This base stands on a shaker's sheet-steel floor and holds three crank shafts upright. Datum: orbit centre, on the floor. The shafts are at (0, -32) and (±44, 16). Each runs in a 22 x 7 bearing, underside at z 25.5, and a 19 x 6 one at z 3.5; a spring spreads the pair with 77 N. Each shaft's pin pulls sideways with 21 N, 42 mm above the upper bearing, 25 times a second. M4 screws come up through the floor at (±67, -115.5), (±67, -43.5), (±67, 6.5) and (±67, 76.5). A motor plate rests at z 35.5 on M4 points at (±35, -64.5), its 42 mm motor hanging 32 mm down at (0, -77.5). A 116 mm wide board lies ahead of y -101, a power supply behind y 37, from x -55.5 to 47.5. A 4 mm pipe circles by 1.5 mm at (32.4, -35). Aim for 2.5 kg or more, as weight steadies the machine. 2,000 yearly.

Weight is wanted here, so the base is sand-cast iron, about 2.8 kg, milled where things fit.

Motor, board and supply leave room for an H: two rails 14 mm wide over the floor screws, joined by a slab 22 mm thick under the shafts. The sides have 1.5° of draft.

Three 32 mm bosses rise to 35.5 mm and leave about 4 mm of iron outside the circlip grooves. The spring pushes the upper bearing up against its circlip and the lower one down onto a shoulder with a 16 mm hole. Every seat therefore opens upward and is bored in one set-up, which keeps each pair in line. Between the seats the bore is 19.4 mm, so the 19 mm bearing drops freely until its own seat. Both seats are 0.007 mm tight.

Two posts carry the motor plate at the bosses' height. The drain's hole is 10 mm, which clears the circling pipe by 1.5 mm.

The model, in FreeCAD:

```python
"""Base. The origin lies on the floor, 23.5 mm ahead of the orbit's centre; BASE_TOP and LOW_BEARING_Z count from under the feet, 8.5 mm lower."""

import math

import FreeCAD as App
import Part
from FreeCAD import Vector

AXIS_Y = 23.5  # middle of the orbit
FOOT_H = 7
SHEET = 1.5
FLOOR_Z = FOOT_H + SHEET
CRANKS = [(0, -32), (-44, 16), (44, 16)]  # about the middle of the orbit
RAIL_X, RAIL_W, RAIL_Y, SLAB_Y, SLAB_H, BASE_H, BOSS_D = 67, 14, (-102, 110), (-29, 59), 22, 35.5, 32
FEET = [(s * RAIL_X, y) for y in (-92, 100) for s in (-1, 1)]
BASE_SCREWS = [(s * RAIL_X, y) for y in (-20, 30) for s in (-1, 1)]
BASE_TOP = FLOOR_Z + BASE_H
BIG, SMALL = (8, 22, 7), (6, 19, 6)  # bearings 608 and 626: bore, outside, width
PRESS = 0.007
SEAT_DEPTH, SEAT_LEAD, GROOVE_D, GROOVE_W = 10, 0.5, 23, 1.1  # groove for a circlip DIN 472 22
LOW_RELIEF, LOW_SHOULDER = 19.4, 16  # bores above and below the 626's seat
LOW_BEARING_Z = 12
MOTOR_POSTS, BASE_TAP = [(s * 35, -41) for s in (-1, 1)], 12
FIN_PITCH = 7.2
DRAIN_AT = (4.5 * FIN_PITCH, -35)
DRAIN_HOLE = 10

SHAFTS = [(x, AXIS_Y + y) for x, y in CRANKS]
OUTFALL = (DRAIN_AT[0], AXIS_Y + DRAIN_AT[1])


def outline(z, inset):
    """The rounded outline of the rails, slab and post pads at height z, drawn in by inset."""
    inner, outer = RAIL_X - RAIL_W / 2, RAIL_X + RAIL_W / 2
    post_x, post_y = MOTOR_POSTS[1]
    pad_x, pad_y = post_x * 1.3 - 20, post_y + 6 - 16
    half = [(pad_x, SLAB_Y[0]), (pad_x, pad_y), (inner, pad_y), (inner, RAIL_Y[0]),
            (outer, RAIL_Y[0]), (outer, RAIL_Y[1]), (inner, RAIL_Y[1]), (inner, SLAB_Y[1])]
    corners = [Vector(x, y, z) for x, y in half + [(-x, y) for x, y in reversed(half)]]

    arcs = []
    for i, corner in enumerate(corners):
        back = (corners[i - 1] - corner).normalize()
        ahead = (corners[(i + 1) % len(corners)] - corner).normalize()
        # counterclockwise, so a left turn is an outside corner
        side = 1 if ahead.cross(back).z > 0 else -1
        radius = 5 - side * inset
        diagonal = back + ahead
        p = corner + diagonal * (side * inset)
        arcs.append((p + back * radius, p + diagonal * (radius * (1 - math.sqrt(0.5))), p + ahead * radius))

    edges = []
    for i, (start, middle, end) in enumerate(arcs):
        edges.append(Part.Arc(start, middle, end).toShape())
        edges.append(Part.LineSegment(end, arcs[(i + 1) % len(arcs)][0]).toShape())
    return Part.Wire(edges)


def base_casting():
    """An H of two rails and a slab, with three bosses and two motor posts."""
    draft = SLAB_H * math.tan(math.radians(1.5))
    slab = Part.makeLoft([outline(0, 0), outline(SLAB_H, draft)], True, True)
    bosses = []
    for places, d in ((SHAFTS, BOSS_D), (MOTOR_POSTS, 13)):
        for x, y in places:
            bosses.append(Part.makeCone(d / 2 + 0.5, d / 2 - 0.4, BASE_H - 1, Vector(x, y, 1)))
    casting = slab.multiFuse(bosses).removeSplitter()
    # full circles where the bosses and posts meet the top of the slab
    roots = [e for e in casting.Edges
             if len(e.Vertexes) == 1 and isinstance(e.Curve, Part.Circle) and abs(e.CenterOfMass.z - SLAB_H) < 0.01]
    return casting.makeFillet(2, roots)


def bearing_seat(press, through):
    """For a 608 and its circlip, from z = 0 down."""
    r, groove = (BIG[1] - press) / 2, BIG[2] - SEAT_DEPTH
    lead = Part.makeCone(r, r + SEAT_LEAD, SEAT_LEAD, Vector(0, 0, -SEAT_LEAD))
    return lead.multiFuse([
        Part.makeCylinder(r, SEAT_DEPTH - SEAT_LEAD, Vector(0, 0, -SEAT_DEPTH)),
        Part.makeCylinder(GROOVE_D / 2, GROOVE_W, Vector(0, 0, groove)),
        Part.makeCylinder(through / 2, BASE_H - SEAT_DEPTH, Vector(0, 0, -BASE_H)),
    ])


low = BASE_TOP - LOW_BEARING_Z
base = base_casting()
for x, y in SHAFTS:
    base = base.cut(bearing_seat(PRESS, LOW_SHOULDER).translated(Vector(x, y, BASE_H)))
    base = base.cut(Part.makeCylinder(LOW_RELIEF / 2, low - SMALL[2], Vector(x, y, BASE_H - low + SMALL[2])))
    base = base.cut(Part.makeCylinder((SMALL[1] - PRESS) / 2, low, Vector(x, y, BASE_H - low)))
for x, y in MOTOR_POSTS:
    base = base.cut(Part.makeCylinder(2, BASE_TAP, Vector(x, y, BASE_H - BASE_TAP)))
base = base.cut(Part.makeCylinder(DRAIN_HOLE / 2, BASE_H, Vector(OUTFALL[0], OUTFALL[1], 0)))
for x, y in FEET + BASE_SCREWS:
    base = base.cut(Part.makeCylinder(2, BASE_TAP, Vector(x, y, 0)))

result = base.removeSplitter()
Part.show(result)
```
